A small solar panel has to be fixed on top of a toy car by the pupil who builds it, without tools or liquid glue. Datum: the centre of the panel's back, x to the rear.

- The panel is 30 × 25 mm, flat-backed, and weighs 2.5 g.
- Below it, the plastic deck offers a flat strip from y = -5.25 to 5.25 between two openings. The strip runs past both ends of the panel. Two rows of 1.7 mm holes, 5 mm apart, run along it at y = ±2.5.
- Two solder joints, 2.6 mm across and 1.2 mm high, stand on the panel's back at x = 11, y = ±10.5.
- From them two leads, 1.3 mm thick, run in to the middle and leave under the rear edge. They need the space behind x = 10 and must not lift the panel.
- The pupil presses on the panel's middle with up to 50 N.
- The car is used in dry sun.
- 200,000 a year.

Double-sided foam tape fixes the panel in one press, and its thickness makes room for the wiring. At 1.5 mm it clears the 1.3 mm leads by 0.2 mm. Thin film tape would leave the panel resting on them.

The pad is 10.5 mm wide, the full width of the deck's strip, so no sticky face hangs over the openings if it is laid true; laid 0.5 mm to one side, it hangs over by about as much. It also covers ten of the deck's small holes, which take 23 mm² from its hold on the deck. It is 24 mm long. Set level with the panel's front edge, it ends at x = 9, ahead of the leads.

The area is 252 mm², so a 50 N thumb presses it with 0.2 MPa on average. But the panel's middle lies 3 mm behind the pad's, so a press there gives 0.2 × (1 + 6 × 3 / 24) = 0.35 MPa at the rear end and only 0.05 MPa at the front. That wets the adhesive well at the rear and poorly at the front, and it may squeeze the foam enough to touch the leads for a moment, which a trial build should show. The panel overhangs 7.25 mm at each side and 6 mm at the rear, so it should be pressed over the pad's middle: midway across, and 3 mm ahead of the panel's own middle. There the 0.2 MPa is even.

A steel-rule die cuts the plain rectangle from the roll. Corners of 0.5 mm radius are less likely to peel than sharp ones.

The model, in FreeCAD:

```python
"""Adhesive pad. The origin is the middle of its underside, on the deck, with z up:
3 mm ahead of the middle of the panel's back, and 1.5 mm below it."""

import FreeCAD as App
import Part
from FreeCAD import Vector

PAD_W, PAD_T, PAD_CORNER_R = 10.5, 1.5, 0.5
PAD_L = 24  # it ends short of the leads

pad = Part.makeBox(PAD_L, PAD_W, PAD_T, Vector(-PAD_L / 2, -PAD_W / 2, 0))
corners = [e for e in pad.Edges if abs(e.CenterOfMass.z - PAD_T / 2) < 1e-6]
pad = pad.makeFillet(PAD_CORNER_R, corners)

result = pad
Part.show(result)
```
